This nut moves a roller-guided carriage 25.4 mm along a stainless M5 x 0.4 left-hand screw against 15 N, and also keeps a spring-loaded second nut from turning. Seen from the knob, from the slide's centreline and the bed's top, the screw is 6 mm left and 4.6 mm up, in a channel from 1 mm right to 10 mm left with its floor 0.6 mm up; the carriage's roof, 11 mm up, has a cross groove 10.04 mm wide and 1 mm deep, with M2.5 threads 3.2 and 8.1 mm right. The second nut, 7.4 mm square and 5 mm long, rides 7 mm nearer the knob on a 7 mm spring that is 14 mm long when free; guide ways start 10.8 mm to each side, and covers with 9.9 mm of headroom leave 11.6 mm along the travel for anything taller. Make 600 a year.

Body, mounting flange and key are milled as one piece from phosphor bronze, which runs well on a stainless screw.

The nut is 10 mm long, which gives 25 turns of thread and stays 0.8 mm clear of the covers at each end of the travel. Its top fits the 10.04 mm groove with 0.04 mm of play, and its flanks are held to ±0.01 mm, so the groove squares the thread to the screw.

Screws driven up into the roof through the nut's middle would cut its thread, so a 4 mm flange reaches out to the right with two 2.9 mm holes. It ends 10.4 mm from the centreline, 0.4 mm short of the guide way.

The key runs 15 mm toward the knob beside the second nut, with 0.05 mm of play. Since the free spring is 14 mm long, that nut is already on the key before the spring starts to press. A 0.8 mm chamfer leads it on. The key's top is 8.3 mm up, so it passes under the cover.

The part in build123d (millimetres):

```python
"""Drive nut."""

from dataclasses import dataclass
from build123d import *

GAP = 0.6  # between a bed and its carriage; the inner ways stand on a pad of this height
WAY_GAP = 1
PRELOAD_ROOM = 0.3  # behind the outer way that the preload screws set, so that it can be backed off
LEAD_D = 5
BLOCK_SCREW_PITCH = 20.4
NUT_W, NUT_L, NUT_CLEAR, NUT_PLAY = 7.4, 10, 0.3, 0.05
NUT_FLANGE_T, NUT_FLANGE_END, NUT_KEY_W, NUT_SCREWS = 4, -10.4, 3, (-3.2, -8.1)
NUT_TOP = 12
NUT_KEY_L, NUT_KEY_LEAD_IN = 15, 0.8  # the backlash nut is on its key before its spring begins to press
SCREWS = {2: (0.4, 2.4, 4.2, 3.8, 1.5), 2.5: (0.45, 2.9, 5, 4.5, 2), 3: (0.5, 3.4, 6, 5.5, 2.5), 4: (0.7, 4.5, 7.5, 7, 3)}
DOWN = (0, 0, -1)
HANGING = (Align.CENTER, Align.CENTER, Align.MAX)


def facing(point, outward, x_dir=None):
    """A place on a face, with its z pointing out of the work."""
    return Plane(origin=point, x_dir=x_dir, z_dir=outward).location


def lifted(z):
    return Pos(0, 0, z)


def about(size, middle=0):
    return middle - size / 2, middle + size / 2


@dataclass(frozen=True)
class Section:
    """The cross-section of a slide: y across it, z up from its bed."""
    way_face: float  # the grooved face of the inner ways
    way_w: float
    way_h: float
    way_screw: float
    way_holes: float  # from the grooved face
    land_h: float
    channel_floor: float
    ceiling: float
    lead_y: float
    lead_z: float
    nut_w: float  # with the key, if that lies beside the backlash nut
    block_y: float
    block_w: float
    block_z: tuple
    block_screw: tuple

    @property
    def vee_z(self):
        return GAP + self.way_h / 2

    @property
    def way_top(self):
        return GAP + self.way_h

    @property
    def pocket(self):
        return self.way_face + WAY_GAP + self.way_w

    @property
    def way_seats(self):
        return -self.pocket, self.pocket + PRELOAD_ROOM

    @property
    def nut_y(self):
        return self.lead_y - (self.nut_w - NUT_W) / 2

    @property
    def channel_w(self):
        return self.nut_w + 2 * NUT_CLEAR


WIDE = Section(way_face=18.8, way_w=8, way_h=8, way_screw=2.5, way_holes=4, land_h=4, channel_floor=0.6, ceiling=11,
               lead_y=6, lead_z=4.6, nut_w=NUT_W + NUT_KEY_W, block_y=0, block_w=38, block_z=(-5, 13.1), block_screw=(BLOCK_SCREW_PITCH / 2, -1.7))
NUT_HOLES = [facing((0, y, NUT_TOP), DOWN) for y in NUT_SCREWS]


def on_lead(section, out):
    """A place on the lead screw's axis, out from the nut's middle toward the knob, with its z pointing to the knob."""
    return facing((-out, section.lead_y, section.lead_z), (-1, 0, 0), DOWN if section is WIDE else (0, 1, 0))


def slab(x, y, z, at=Location(), mode=Mode.ADD):
    """A box between two values on each axis."""
    with Locations(at * Pos(sum(x) / 2, sum(y) / 2, sum(z) / 2)):
        Box(*(abs(b - a) for a, b in (x, y, z)), mode=mode)


def bore(place, d, depth):
    with Locations(place):
        Cylinder(d / 2, depth, align=HANGING, mode=Mode.SUBTRACT)


near, far = about(WIDE.nut_w, WIDE.nut_y)
low, high = about(NUT_W, WIDE.lead_z)
with BuildPart() as nut:
    slab(about(NUT_L), (near, far), (low, NUT_TOP))
    slab(about(NUT_L), (NUT_FLANGE_END, near), (NUT_TOP - NUT_FLANGE_T, NUT_TOP))
    slab((-NUT_L / 2 - NUT_KEY_L, -NUT_L / 2), (near, near + NUT_KEY_W - NUT_PLAY), (low, high))  # keeps the backlash nut from turning
    chamfer(nut.edges().group_by(Axis.X)[0].sort_by(Axis.Y)[-1], NUT_KEY_LEAD_IN)
    bore(on_lead(WIDE, NUT_L / 2), LEAD_D, NUT_L)
    for hole in NUT_HOLES:
        bore(hole * lifted(NUT_FLANGE_T), SCREWS[2.5][1], NUT_FLANGE_T)

result = nut.part
```
